- Inner plate of a locker's side door: it carries hinges and catch, stiffens a thin plastic skin bonded to its outside, and is what people see when the door is open.
- Datum: centre of the door opening, y toward the hinges, z up.
- Opening: 328 x 620 mm; the door must overlap it all round, to press on a foam strip that stops rattle.
- Three hinge leaves on the inner face, M4 at y 185.5, z -236, -180, 24, 80, 184 and 240.
- Catch plate on the inner face, M4 at y -185, z 54 and 66.
- A 12 mm key barrel passes through at (-180, 32).
- Room: hinge knuckles begin at y 201; a sill lies 331 mm below the centre; the cabinet's roof begins to curve 342 mm above it.
- Door of about 2 kg, opened by hand many times a day and wiped clean.
- 200 a year.

The skin outside gives the door its shape, so this piece can stay a flat sheet: 5052-H32, 1.52 mm, laser-cut and powder coated, since it is in view whenever the door stands open.

It measures 396 x 656 mm. That overlaps the opening by 34 mm at each side and 18 mm above and below, enough for the foam. It stays 3 mm clear of hinge knuckles and sill. The corners have a 20 mm radius, so an open door has no sharp point.

The sheet is too thin to tap: 1.52 mm holds only about two turns of M4. So all eight fixing points are 5.4 mm holes for pressed-in clinch nuts, which sit on the side toward the skin. Hinges and catch are then screwed on from the inner face, and can be replaced without opening the bonded door.

The key barrel gets a 14 mm hole, 1 mm free all round, since barrel and door move past each other at every closing.

The part in CadQuery (millimetres):

```python
"""Door panel, drawn flat: x and y here are the brief's y and z. The inner face is z = 0, and the skin lies toward +z.
DOOR_Z is the datum's height in the robot, and is taken off the other heights."""

import cadquery as cq

LINER = 1.52
CLINCH_HOLE = 5.4
DOOR_Z = 828
DOOR_H = 656
DOOR_W = 396
DOOR_R = 20
HINGE_Y = 205.5
HINGE_Z = (620, 880, 1040)
HINGE_SCREW = 20
HINGE_PITCH = 56
LATCH_Y = -185
BARREL_AT, BARREL_D = (-180, 860), 12  # a key draws the bolt when there is no power
KEEPER_SCREW_Z = (882, 894)

HINGE_SCREWS = [(HINGE_Y - HINGE_SCREW, z + s * HINGE_PITCH / 2) for z in HINGE_Z for s in (-1, 1)]
DOOR_BARREL = (BARREL_AT[0], BARREL_AT[1] - DOOR_Z)

panel = (
    cq.Workplane("XY")
    .rect(DOOR_W, DOOR_H)
    .extrude(LINER)
    .edges("|Z")
    .fillet(DOOR_R)
)
clinch_holes = (
    cq.Workplane("XY")
    .pushPoints([(y, z - DOOR_Z) for y, z in HINGE_SCREWS + [(LATCH_Y, z) for z in KEEPER_SCREW_Z]])
    .circle(CLINCH_HOLE / 2)
    .extrude(LINER)
)
barrel_hole = cq.Workplane("XY").center(*DOOR_BARREL).circle((BARREL_D + 2) / 2).extrude(LINER)

result = panel.cut(clinch_holes).cut(barrel_hole)
```
